An engine stands on four feet, each held between two rubber rings by an M16 bolt. Each ring needs a stiff disc on its outer face to press it evenly. That is eight discs an engine, 80 a year.

The rubber rings are 110 mm in diameter with a 29 mm bore. A steel sleeve, 30 mm outside and 18 mm inside, runs through them; the bolt clamps the discs hard against its ends. Under the lower disc is a pad of 60 mm diameter; over the upper one is only the bolt's head.

Allow for 12 kN from the rubber on one disc, with the squeeze and road jolts included. Oil and damp are present.

The disc matches the rubber: 110 mm across, so that it presses the ring over its whole face. Its 18 mm hole matches the sleeve's bore and gives the M16 bolt 2 mm of play.

The upper disc sets the thickness. Rubber and sleeve both push it up, and only the bolt head's bearing face, 22.5 mm across, holds it down, so it bends like a dish. The 12 kN over the ring's area is 1.36 MPa. Taken as a flat plate that rests freely on the rim of that face, which is the cautious view, 8 mm of steel bears about 315 MPa at the edge of its hole, under the 355 MPa at which S355 yields. By the same sum 6 mm would bear about 560 MPa, too much for S355. So it is 8 mm S355, and the lower disc is made the same to keep one part.

It is flat and is laser-cut complete, hole included, with no machining. Zinc plating keeps off rust.

CAD program (build123d, mm):

```python
"""Mount washer."""

from math import acos, sin, tan
from build123d import *

CLEARANCE = {4: 4.5, 5: 5.5, 6: 6.6, 8: 9, 10: 11, 12: 13.5, 16: 18}


def rounded_path(points, closed=False):
    """Lines through (point, radius) corners, with an arc at each corner that has a radius."""
    corners = []
    for k, (p, radius) in enumerate(points):
        if not radius:
            corners.append((p,))
            continue
        back, on = (points[k - 1][0] - p).normalized(), (points[(k + 1) % len(points)][0] - p).normalized()
        half = acos(back.dot(on)) / 2
        corners.append((p + back * (radius / tan(half)), p + (back + on).normalized() * (radius / sin(half) - radius), p + on * (radius / tan(half))))
    edges = []
    for k, corner in enumerate(corners):
        if len(corner) == 3:
            edges.append(Edge.make_three_point_arc(*corner))
        if closed or k + 1 < len(corners):
            edges.append(Edge.make_line(corner[-1], corners[(k + 1) % len(corners)][0]))
    return Wire(edges)


def outline(*points, on=Plane.XY):
    """A face from corners (x, y) or (x, y, corner radius)."""
    area = sum(a[0] * b[1] - a[1] * b[0] for a, b in zip(points, points[1:] + points[:1]))
    corners = [(on.from_local_coords(p[:2]), p[2] if len(p) > 2 else 0) for p in points[::1 if area > 0 else -1]]
    return Face(rounded_path(corners, closed=True))


def half_section(*points):
    """The section of a round piece from corners (diameter, z) or (diameter, z, chamfer)."""
    flat, corners = [Vector(p[0] / 2, p[1]) for p in points], []
    for k, p in enumerate(points):
        near = (flat[k - 1], flat[(k + 1) % len(flat)])
        corners += [flat[k] + (q - flat[k]).normalized() * p[2] for q in near] if len(p) > 2 else [flat[k]]
    return outline(*[(c.X, c.Y) for c in corners], on=Plane.XZ)


MOUNT_D = 110
MOUNT_WASHER = 8
bore = CLEARANCE[16]
outside = MOUNT_D
length = MOUNT_WASHER
start = 0

with BuildPart() as part:
    revolve(half_section((bore, start), (outside, start), (outside, start + length), (bore, start + length)), Axis.Z)

result = part.part
```
